Floor of a cargo drone's hub, flown in rain; 60 a year. Datum: hub centre, mm.

Arms at 30° and every 60°. In each arm's frame: M6 screws at x 325, 357, 389, y ±42; two 8 mm dowels at 373, ±42, which together pull outward with 12.3 kN.

Bays at 0° and every 60°. In each bay's frame: upright wall, outer face at 378, with tabs 30 long at y ±80, from x 370 to 373.5; battery cage, screwed to the wall from outside, flat on the wall and on the plate's edge at 378; M5 posts at 251, ±67; M6 insulator at 160, 0; M4 units at 262 and 338, 18, and at 208, ±37.

On the hub's own axes: M4 converters ±40, ±108; M3 board ±32, ±32; M10 screw tips from below ±50, ±50; M6 landing feet ±220 and ±280, ±242; radar M4 −325 and −275, −62; camera M4 −332 and −308, 50, each with a lead midway; 16 mm bodies at 305, −42 and 62, 108; M12 aerials −114, 281 and 114, −281.

The dowels decide the plate. They end flush with the underside. With 12.3 kN on two of them, and 2.9 mm of full contact left between the bore's upper chamfer of 0.3 mm and the dowel's own of 0.8 mm, 4 mm plate bears 265 MPa. 7075-T6 takes that with a wide margin.

Everything else is holes in a flat outline, so it is laser-cut, which needs no tool for 60 a year. The dowel holes are then reamed to 8.1 mm, since they locate the arms.

The outline is a hexagon, 756 mm across the bays, with its corners cut off at 402 mm, 13 mm beyond the last arm screw. The wall slots are 4.3 by 30.25 mm: tight along the wall, with 0.4 mm before and behind each tab, so that the tabs never fight the wall's seat.

The units and converters inside screw into M4 threads in the plate itself; the radar and camera hang on screws that pass through it. The landing feet get 8.7 mm holes for clinch nuts. An 8 mm hole at radius 360 drains each bay. The outline, slots, dowel holes and drains have 0.3 mm broken edges.

CAD program (CadQuery, mm):

```python
"""Bottom plate. z = 0 is its underside, 46 below the hub's centre."""

import math
import cadquery as cq

ARMS = 6
ARM_Z = 675
SECTOR = 360 / ARMS
EDGE = 0.3
CLEAR = {3: 3.4, 4: 4.5, 5: 5.5, 6: 6.6, 8: 9, 10: 11}
HUB_FLAT, HUB_CORNER, HUB_HALF, PLATE_T = 378, 402, 42, 4
DECK = HUB_HALF + PLATE_T
DRAIN_R = 360
DRAIN_D = 8
STANDOFF_AT = (251, 67)
WALL_T = 8
TAB_Y = 80
TAB_W = 30
TAB_T = 3.5
TAB_PLAY = 0.25
TAB_ROOM = 0.4  # before and behind a tab, so that the cage seats on the wall and on the plate's edge
LOAD_BOLT_PITCH = 100
ROOT_BOLTS = [(x, y) for x in (325, 357, 389) for y in (-42, 42)]
ROOT_DOWELS = [(373, -42), (373, 42)]
ROOT_DOWEL_HOLE = 8.1
POLE_Y = 18
STUD_HOLE = 12.5
GEAR_D = 25
SKID_Y = 390
LEG_X = 250
LEG_LEAN = 13.5
SHOE_BOLT = 30
CLINCH_HOLE = 8.7
FUSE_AT = (300, POLE_Y)
CONTACTOR_X = 214
BUS_R = 160
CONVERTER_Y, CONVERTER_BOLT = 108, 40
BOARD_BOLT = 32
STOP_AT, RADAR_AT, CAMERA_AT, LEAD_HOLE, LEAD_HOLE_D = (305, -42), (-300, -62), (-320, 50), (62, 108), 16
LINK_AT = (300, -42)
LINK_BAYS = (2, 5)


def sin(degrees):
    return math.sin(math.radians(degrees))


def cos(degrees):
    return math.cos(math.radians(degrees))


def tan(degrees):
    return math.tan(math.radians(degrees))


def turned(x, y, angle):
    return x * cos(angle) - y * sin(angle), x * sin(angle) + y * cos(angle)


def corners(x, y):
    return [(i * x, j * y) for i in (-1, 1) for j in (-1, 1)]


def shifted(points, by):
    return [(x + by[0], y + by[1]) for x, y in points]


def in_bays(points):
    return [turned(x, y, SECTOR * k) for k in range(ARMS) for x, y in points]


def on_arms(points):
    return [turned(x, y, SECTOR * (k + 0.5)) for k in range(ARMS) for x, y in points]


def leg_y(z):
    return SKID_Y - (z - GEAR_D / 2) * tan(LEG_LEAN)


SHOE_Y = leg_y(ARM_Z - DECK)
STANDOFFS = in_bays([STANDOFF_AT, (STANDOFF_AT[0], -STANDOFF_AT[1])])
SHOE_BOLTS = [(x + side * SHOE_BOLT, y) for x, y in corners(LEG_X, SHOE_Y) for side in (-1, 1)]
FUSE_BOLTS, CONTACTOR_BOLTS = [(-38, 0), (38, 0)], [(-6, -37), (-6, 37)]
LINKS = [turned(*LINK_AT, SECTOR * k) for k in LINK_BAYS]
RADAR_BOLTS, CAMERA_BOLTS = [(-25, 0), (25, 0)], [(-12, 0), (12, 0)]
LOAD_BOLTS = corners(LOAD_BOLT_PITCH / 2, LOAD_BOLT_PITCH / 2)
UNIT_BOLTS = in_bays(shifted(FUSE_BOLTS, FUSE_AT) + shifted(CONTACTOR_BOLTS, (CONTACTOR_X, 0))) + corners(CONVERTER_BOLT, CONVERTER_Y)


def hub_plate():
    """What it shares with the hub's top plate: the outline, the holes for roots and standoffs, and the slots for the walls' tabs."""
    flats = (
        cq.Workplane("XY")
        .transformed(rotate=(0, 0, SECTOR / 2))
        .polygon(ARMS, 2 * HUB_FLAT / cos(SECTOR / 2))
        .extrude(PLATE_T)
    )
    plate = cq.Workplane("XY").polygon(ARMS, 2 * HUB_CORNER / cos(SECTOR / 2)).extrude(PLATE_T).intersect(flats)

    tab_x = HUB_FLAT - WALL_T + TAB_T / 2
    slots = (
        cq.Workplane("XY")
        .pushPoints([(tab_x, -TAB_Y), (tab_x, TAB_Y)])
        .rect(TAB_T + 2 * TAB_ROOM, TAB_W + TAB_PLAY)
        .extrude(PLATE_T)
    )
    for k in range(ARMS):
        plate = plate.cut(slots.rotate((0, 0, 0), (0, 0, 1), SECTOR * k))

    return (
        plate.faces(">Z").workplane(origin=(0, 0, PLATE_T))
        .pushPoints(on_arms(ROOT_DOWELS)).hole(ROOT_DOWEL_HOLE)
        .faces("|Z").edges().chamfer(EDGE)
        .pushPoints(on_arms(ROOT_BOLTS)).hole(CLEAR[6])
        .pushPoints(STANDOFFS).hole(CLEAR[5])
    )


result = (
    hub_plate()
    .pushPoints(UNIT_BOLTS).hole(4)
    .pushPoints(shifted(RADAR_BOLTS, RADAR_AT) + shifted(CAMERA_BOLTS, CAMERA_AT)).hole(CLEAR[4])
    .pushPoints(corners(BOARD_BOLT, BOARD_BOLT)).hole(CLEAR[3])
    .pushPoints(in_bays([(BUS_R, 0)])).hole(CLEAR[6])
    .pushPoints(SHOE_BOLTS).hole(CLINCH_HOLE)
    .pushPoints(LOAD_BOLTS).hole(CLEAR[10])
    .pushPoints([STOP_AT, LEAD_HOLE]).hole(LEAD_HOLE_D + 0.2)
    .pushPoints(LINKS).hole(STUD_HOLE)
    .pushPoints([RADAR_AT, CAMERA_AT] + in_bays([(DRAIN_R, 0)])).hole(DRAIN_D)
    .edges("%CIRCLE").filter(lambda e: abs(e.radius() - DRAIN_D / 2) < 0.001).chamfer(EDGE)
)
```
